The deck of a slide stainer holds a ring of liquid vessels around a turning turret. Datum: its centre, angles from +X.

1. 24 vessels hang in it by their rims, long side radial, at 15° steps starting at 7.5°. The body is 112.5 x 40 mm, the rim 117 x 44.5 mm, 0.45 kg full.
2. The housing carries the deck's edge on a ledge from radius 302 to 313 mm, inside a step of radius 314.
3. Four pillars with M4 screws stand at radius 91 mm, at 45° and every 90°.
4. It must lift off over a turntable 157 mm across.
5. Three M4 clip screws need threads at radius 236 mm, at 75°, 90° and 105°.
6. Vapour is drawn down into a trough that begins at radius 114 mm. A ring covers the deck out to 106 mm.
7. Hands lean on it with 100 N. Xylene, alcohol, dyes. 150 a year.

Solvent, dye and daily wiping call for bare stainless steel; 304 in 2 mm sheet, laser-cut and brushed, needs no tool.

The slots are 114 x 41.5 mm, 0.75 mm larger than the vessel on each side, and the rims bear on about 1.5 mm all round. The ring's radius decides the rest. At 233 mm the web between slots is still about 5 mm at its narrow inner end, and the rims stay about 2 mm apart. A hand's 100 N on one web is to be tested.

The outside is 626 mm across, 1 mm clear of the housing's step. The 160 mm bore passes the turntable with 1.5 mm to spare.

Two millimetres is too thin for a good M4 thread, so the clip holes are 5.4 mm for clinch nuts. They sit where the web leaves 7 mm of metal on each side. Twenty-four 5 mm vents at radius 125 mm lie outside the covering ring and over the trough.

The part in FreeCAD (millimetres):

```python
"""Deck."""

import math

import FreeCAD as App
import Part
from FreeCAD import Vector

CLEAR = {2.5: 2.7, 3: 3.4, 4: 4.5, 5: 5.5, 6: 6.6}  # clearance holes
CLINCH = {3: 4.2, 4: 5.4}  # holes for self-clinching nuts


def polar(r, degrees, z=0):
    return Vector(r * math.cos(math.radians(degrees)), r * math.sin(math.radians(degrees)), z)


STATIONS, DECK_R, DECK_T, DECK_BORE = 24, 313, 2, 160
PITCH = 360 / STATIONS
SLOT = (114, 41.5)
SLOT_R = 233
VENT_R = 125
VENT_D = 5
PILLARS = [polar(91, 45 + 90 * k) for k in range(4)]
CLIP_R = 236
CLIPS = [polar(CLIP_R, 90 + k * PITCH) for k in (-1, 0, 1)]
OVER = 1  # the cutters stand out this far on both sides of the deck


def holes(points, d):
    """Cutters for round holes through the deck."""
    return [Part.makeCylinder(d / 2, DECK_T + 2 * OVER, p - Vector(0, 0, OVER)) for p in points]


slot = Part.makeBox(*SLOT, DECK_T + 2 * OVER, Vector(SLOT_R - SLOT[0] / 2, -SLOT[1] / 2, -OVER))
upright = [e for e in slot.Edges if e.BoundBox.ZLength > DECK_T]
slot = slot.makeFillet(1.5, upright)

cutters = holes([Vector(0, 0, 0)], DECK_BORE)
cutters += [slot.rotated(Vector(0, 0, 0), Vector(0, 0, 1), (k + 0.5) * PITCH) for k in range(STATIONS)]
cutters += holes([polar(VENT_R, k * PITCH) for k in range(STATIONS)], VENT_D)
cutters += holes(PILLARS, CLEAR[4])
cutters += holes(CLIPS, CLINCH[4])

result = Part.makeCylinder(DECK_R, DECK_T).cut(cutters)
Part.show(result)
```
